We need the shaft of a suspension bell crank, eight a year. It turns a pushrod's movement into a damper's, swinging ±15° in sand and dust.

The datum is the centre of the inner bearing, measured outward along the axis. Two spherical plain bearings, bore 12 and inner ring 10 wide, are centred at 0 and 147. They sit on a welded frame, which may bring them 1 mm closer together.

Four levers, each 3 mm thick, are welded on. The pushrod's pair starts at 11.5 and 27.5 and is slid on from the inner end. The damper's pair starts at 120 and 136 and comes from the outer end. Every lever has a 16.2 mm bore with a flat 7.05 mm from its centre, and all the flats must face the same way.

In a hard bump the pushrod gives 350 N and the damper 560 N, with 48 N m of torque between the pairs.

Torque between the two pairs of levers sets the section. A 16 mm tube with an 8 mm bore carries 48 N m at 48,000 × 8 / 6,030 = 64 MPa, and twists about half a degree between the pairs. S355 precision tube does this, welds well and needs little machining.

The journals are 11.95 mm in diameter and 11.5 mm long. One shoulder rests against the inner bearing's ring. The other stops 1.5 mm short of the outer bearing, so the frame's error doesn't clamp the shaft.

A flat 7 mm from the axis runs in from each end of the thick part. Both are milled in one set-up, so they clock the levers to each other without a welding jig for the angle. Each flat also ends at the far face of the first lever that slides on, at 30.5 and at 120, and so stops it in its place.

The model, in CadQuery:

```python
"""Crank shaft. z runs outward from the inner shoulder, which lies 5 mm outward of the inner bearing's centre."""

import cadquery as cq

ARM_X, ARM_T, PUSH_PLATE_T = 250, 8, 10
DRIVE_X = ARM_X + ARM_T
DAMPER_X = 383
BALL_W = 13
PUSHROD_X = DRIVE_X + PUSH_PLATE_T + BALL_W / 2
SILL_SIDE = 398
INNER_EAR_T = 10
INNER_EAR_X = 251
LEVER_T = 3
FORK_GAP = BALL_W
PIVOT_BEARING = (12, 22, 10, 7)
PIVOT_SEAT_L = 6
CRANK_FLOAT = 1.5
PIVOT_JOURNAL_D = PIVOT_BEARING[0] - 0.05
PIVOT_SUNK = PIVOT_SEAT_L - PIVOT_BEARING[3] / 2
PIVOTS_X = (INNER_EAR_X + INNER_EAR_T / 2 - PIVOT_SUNK, SILL_SIDE + PIVOT_SUNK)
CRANK_D, CRANK_X, CRANK_JOURNAL_L = 16, PIVOTS_X[0] + PIVOT_BEARING[2] / 2, PIVOT_BEARING[2] + CRANK_FLOAT
CRANK_L = PIVOTS_X[1] - PIVOTS_X[0] - CRANK_JOURNAL_L
CRANK_BORE_D, CRANK_CHAMFER = 8, 0.5
CRANK_FLAT, CRANK_FLATS = 7, ((0, PUSHROD_X + FORK_GAP / 2 + LEVER_T - CRANK_X), (DAMPER_X - FORK_GAP / 2 - LEVER_T - CRANK_X, CRANK_L))

journals = (
    cq.Workplane("XY", origin=(0, 0, -CRANK_JOURNAL_L))
    .circle(PIVOT_JOURNAL_D / 2)
    .extrude(CRANK_L + 2 * CRANK_JOURNAL_L)
    .edges("%CIRCLE")
    .chamfer(CRANK_CHAMFER)
)

shaft = (
    cq.Workplane("XY")
    .circle(CRANK_D / 2)
    .extrude(CRANK_L)
    .edges("%CIRCLE")
    .chamfer(CRANK_CHAMFER)
    .union(journals)
    .faces(">Z")
    .workplane(origin=(0, 0, 0))
    .hole(CRANK_BORE_D)
)

for start, end in CRANK_FLATS:
    flat = cq.Workplane("XY", origin=(CRANK_FLAT, 0, start)).box(
        CRANK_D - CRANK_FLAT, 2 * CRANK_D, end - start, centered=(False, True, False)
    )
    shaft = shaft.cut(flat)

result = shaft
```
